Roll control surface for a drone's right wing. x runs outboard from the wing's root, y aft from the root's leading edge, in mm.

- Wing notch: x 611.5 to 982.5. The skins end at y 203.
- Hinge axis: y 208, 2.9 above the chord plane. A fixed pin, 2 across, reaches in to x 620 at one end and x 974 at the other.
- Outside continues the wing: trailing edge at y 259.5 inboard and 249.5 outboard; thickness at the hinge about 16.5 and 13.6.
- Travel: 20° each way.
- Pushrod pin: 2 across, at x 665, 16 from the hinge axis, below it and 3.4° aft. The rod's fork has a 2.4 slot.
- Air moment: 0.22 N m. A stalled servo gives 1 N m, or 62 N at the pushrod.
- Rain, sun, -20 to 60 °C. 100 a year.

Hinge bores, horn and aerofoil have to line up, so I make them as one piece in PA12 powder and ream only the holes that turn.

The nose is round, with its centre 0.1 mm below the hinge axis inboard and 0.7 mm outboard. Its gap to the skins changes by no more than 0.2 mm through the 20° of travel. The span is 370 mm, 0.5 mm short at each end of the notch.

Mass matters in a moving surface. The inside is hollow with 0.9 mm walls, and a 1.2 mm rib at mid-span divides it. The ends are solid for 13 mm, which gives each pin a bore 9 mm deep. A 4 mm hole in each end empties its half of powder. Left open, these holes would let rain in, and they lie too high to let it out again. So once the powder is out, I shut each with a PA12 plug, 3.6 across and 8 long, glued in with epoxy. It sits flush, as the gap at each end is only 0.5 mm.

The horn is 2 mm thick to enter the fork. It is about 12 mm wide where it leaves the surface, and 62 N at the eye gives about 10 MPa there. But the skin alone, 0.9 mm of PA12, wouldn't hold it. The 62 N acts 8 mm out from there, and pushes and pulls with about 60 N on the two halves of the horn's foot. That would bend the skin to roughly 100 MPa, twice what PA12 bears (about 48 MPa), and a stalled servo could tear the horn out. So a 2 mm rib carries the horn on through the inboard cell, from skin to skin and from the nose to the solid trailing edge. It weighs under 1 g, and takes the horn's load in its own plane, at no more than the same 10 MPa. A 6 mm hole through it, in line with the one in the end, lets the powder out; even three times the stress at the hole's edge is only about 30 MPa. All pivots are reamed to 2.03 mm, because slack here would let the aileron flutter.

The model, in CadQuery:

```python
"""Aileron right. Drawn as the left one and mirrored at the end, so outboard is -x in the result."""

import math
import cadquery as cq

WALL = 1.0  # printed shells
ROOT_CHORD = 276
SWEEP = 0.085
TAPER = 0.112
WING_THICK, WING_CAMBER, EDGE = 0.14, 0.022, 1.0  # EDGE: half the trailing edge
AILERON = (612, 982)
AILERON_Y = 208
AILERON_Z = 2.9
AILERON_HORN = 665
PIVOT_PLAY = 0.03  # of the hinges and the linkage, in reamed bores
COVER_X = -17
HORN, HORN_T, HINGE_PIN = 16, 2, (2, 20)  # servo arm and horn are alike: a parallelogram
PUSHROD = 42
ROD_D = 2


def rod(d, start, end, y, z):
    """A cylinder along x."""
    return cq.Workplane("YZ", origin=(start, y, z)).circle(d / 2).extrude(end - start)


def foil_point(r, chord, thick, camber=0.0, depth=0.0, edge=EDGE):
    """A point of a four-digit aerofoil: r runs from -1 (trailing edge, below) by 0 (nose) to 1 (trailing edge, above)."""
    def outside(r):
        u = r * r
        half = 5 * thick * chord * (0.2969 * abs(r) - 0.126 * u - 0.3516 * u ** 2 + 0.2843 * u ** 3 - 0.1036 * u ** 4) + edge * u
        return cq.Vector(0, u * chord, 5.2 * camber * chord * u * (1 - u) * (1 - u / 2) + math.copysign(half, r))
    way = (outside(r + 1e-5) - outside(r - 1e-5)).normalized()
    return outside(r) + cq.Vector(0, way.z, -way.y) * depth


def foil_curve(x, row, start, end, depth=0.0, count=28):
    lead, chord, thick, camber, edge = row
    points = [
        cq.Vector(x, lead, 0) + foil_point(start + (end - start) * k / count, chord, thick, camber, depth, edge)
        for k in range(count + 1)
    ]
    return cq.Edge.makeSpline(points, parameters=list(range(count + 1)))


def wing_row(x):
    return SWEEP * x, ROOT_CHORD - TAPER * x, WING_THICK, WING_CAMBER, EDGE


def surface_z(row, y, side, depth=0.0):
    lead, chord, thick, camber, edge = row
    return foil_point(side * math.sqrt((y - lead) / chord), chord, thick, camber, depth, edge).z


def flap_section(x, row, y, depth=0.0, to=1.0):
    """A control surface from its round nose, centred on the hinge at y, to the trailing edge."""
    start, end = math.sqrt((y - row[0]) / row[1]), math.sqrt(to)
    top, bottom = foil_curve(x, row, start, end, depth, 4), foil_curve(x, row, -end, -start, depth, 4)
    a, b = bottom.endPoint(), top.startPoint()
    return cq.Wire.assembleEdges([
        top,
        cq.Edge.makeLine(top.endPoint(), bottom.startPoint()),
        bottom,
        cq.Edge.makeThreePointArc(a, cq.Vector(x, y - (b.z - a.z) / 2, (a.z + b.z) / 2), b),
    ])


def flap_loft(span, depth=0.0, to=1.0):
    sections = [flap_section(x, wing_row(x), AILERON_Y, depth, to) for x in span]
    return cq.Workplane(obj=cq.Solid.makeLoft(sections, True))


def make_aileron_left():
    """The aileron: hollow, with a horn below and a bore for the hinge pin at each end."""
    # The horn is square to the wing's underside at the servo
    row, y = wing_row(AILERON_HORN + COVER_X), AILERON_Y - PUSHROD
    slope = math.atan2(surface_z(row, y + 20, -1) - surface_z(row, y - 20, -1), 40)
    plane = cq.Plane(
        origin=(AILERON_HORN, AILERON_Y, AILERON_Z),
        xDir=(0, math.cos(slope), math.sin(slope)),
        normal=(1, 0, 0),
    )  # x aft, y up
    horn = (
        cq.Workplane(plane)
        .polyline([(0.5, -2), (-2.4, -HORN), (2.4, -HORN - 1), (18, -2)])
        .close()
        .extrude(HORN_T / 2, both=True)
        .union(cq.Workplane(plane).center(0, -HORN).circle(3).extrude(HORN_T / 2, both=True))
        .cut(cq.Workplane(plane).center(0, -HORN).circle((ROD_D + PIVOT_PLAY) / 2).extrude(HORN_T, both=True))
    )
    surface = flap_loft(AILERON).union(horn)

    middle = sum(AILERON) / 2
    rib = AILERON_HORN - HORN_T / 2, AILERON_HORN + HORN_T / 2  # carries the horn on through the hollow
    for ends in ((AILERON[0] + 13, rib[0]), (rib[1], middle - 0.6), (middle + 0.6, AILERON[1] - 13)):
        surface = surface.cut(flap_loft(ends, WALL - 0.1, 0.91))

    for x in (AILERON[0] - 2, AILERON[1] + 2):
        start = x - HINGE_PIN[1] / 2
        surface = surface.cut(
            rod(HINGE_PIN[0] + PIVOT_PLAY, start - 1, start + HINGE_PIN[1] + 1, AILERON_Y, AILERON_Z)
        )

    # the powder passes the rib here
    surface = surface.cut(rod(6, AILERON_HORN - HORN_T, AILERON_HORN + HORN_T, AILERON_Y + 7, AILERON_Z - 0.2))
    for x in AILERON:  # the powder runs out here, and a glued plug then shuts the hole
        surface = surface.cut(rod(4, x - 15, x + 15, AILERON_Y + 7, AILERON_Z - 0.2))
    return surface


part = make_aileron_left()

result = part.mirror("YZ")
```
